Between the two floor plates of a small quadcopter, a hard locating key 1.5 mm thick lies among four arm roots, and this piece fills the space under it and keeps it pressed against the upper plate. The space is 2.5 mm high. From the centre screw (M3, through everything), the key is 11.4 mm wide and 31.6 mm long, with lobes of R2.2 at (±4.9, ±5.6). The arm roots stand 0.1 mm off its edge, and only the key may locate them. Openings through key and plates, 5.2 mm wide from y 6.8 to 11.1 and the same at the rear, stay free. Motors shake the joint constantly. We need 800 a year.

The pad must push without locating anything, so it has to be soft and stand back from the arms. TPU does both, and a flat piece with straight sides needs only a simple mould.

It is 2.7 mm thick in a 2.5 mm space. The centre screw squeezes out the 0.2 mm, which holds the key up against the plate and takes up small errors in thickness. A hard filler could keep the plates from closing on the arms.

The outline is the key's own, drawn in by 0.2 mm all round. With the arms' 0.1 mm of play, that leaves 0.3 mm for the rubber to bulge before it touches a root. The screw hole is 3.6 mm for the same reason, and the two openings match those in the key.

The part in build123d (millimetres):

```python
"""Key pad. Stands back from the key's edge, so that only the key locates the arms; the centre screw squeezes it."""

from math import asin, atan2, cos, hypot, sin
from build123d import *

ARM_T = 4
M3_CLEAR = 3.2


def both(half):
    """A whole outline from the circles of its right half."""
    return half + [(-x, y, r) for x, y, r in reversed(half) if x]


def flipped(circles, i=1, j=1, middle=0):
    """An outline mirrored in x (i = -1) or y (j = -1), and shifted along y."""
    return [(i * x, middle + j * y, r) for x, y, r in circles][:: i * j]


def grown(circles, by):
    return [(x, y, r + by) for x, y, r in circles]


def tangents(circles):
    """Start, end and heading of the straight from each circle to the next."""
    runs = []
    for (x0, y0, r0), (x1, y1, r1) in zip(circles, circles[1:] + circles[:1]):
        a = atan2(y1 - y0, x1 - x0) + asin((r0 - r1) / hypot(x1 - x0, y1 - y0))
        runs.append(((x0 + r0 * sin(a), y0 - r0 * cos(a)), (x1 + r1 * sin(a), y1 - r1 * cos(a)), (cos(a), sin(a))))
    return runs


def outline(circles, plane=Plane.XY):
    """The face inside a belt that runs anticlockwise round circles (x, y, r); r < 0 is a hollow."""
    runs, edges = tangents(circles), []
    for (start, end, heading), following in zip(runs, runs[1:] + runs[:1]):
        edges += [Edge.make_line(start, end), Edge.make_tangent_arc(end, heading, following[0])]
    return plane * Face(Wire(edges))


KEY_WINDOWS = [flipped(both([(0, 8.6, 1.8), (0.8, 9.3, 1.8)]), j=j) for j in (1, -1)]
KEY_HALF, KEY_END, KEY_PLAY, KEY_T, ROOT_R = 5.7, 15.8, 0.1, 1.5, 1.3
KEY_PAD_T, KEY_PAD_PLAY, KEY_PAD_SQUEEZE = ARM_T - KEY_T, 0.2, 0.2
LOBE_X, LOBE_Y, LOBE_R, LOBE_SPAN = 4.9, 5.6, 2.2, 2.9
ROOT_X = KEY_HALF + KEY_PLAY + ROOT_R
KEY_SIDE = [c for y in (-LOBE_Y, LOBE_Y) for c in ((ROOT_X, y - LOBE_SPAN, -ROOT_R - KEY_PLAY), (LOBE_X, y, LOBE_R), (ROOT_X, y + LOBE_SPAN, -ROOT_R - KEY_PLAY))]
KEY = both([(KEY_HALF - 2, 2 - KEY_END, 2), *KEY_SIDE, (KEY_HALF - 2, KEY_END - 2, 2)])
edge = grown(KEY, -KEY_PAD_PLAY)
thickness = KEY_PAD_T + KEY_PAD_SQUEEZE
windows = KEY_WINDOWS
holes = {M3_CLEAR + 2 * KEY_PAD_PLAY: [(0, 0)]}
sunk = ()

with BuildPart() as part:
    extrude(outline(edge), thickness, dir=(0, 0, 1))
    for window in windows:
        extrude(outline(window), thickness, dir=(0, 0, 1), mode=Mode.SUBTRACT)
    for d, places in holes.items():
        with Locations(*places):
            Hole(d / 2)
    for face, places, hole, head in sunk:
        with Locations(face), Locations(*places):
            CounterSinkHole(hole / 2, head / 2, counter_sink_angle=90)

result = part.part
```
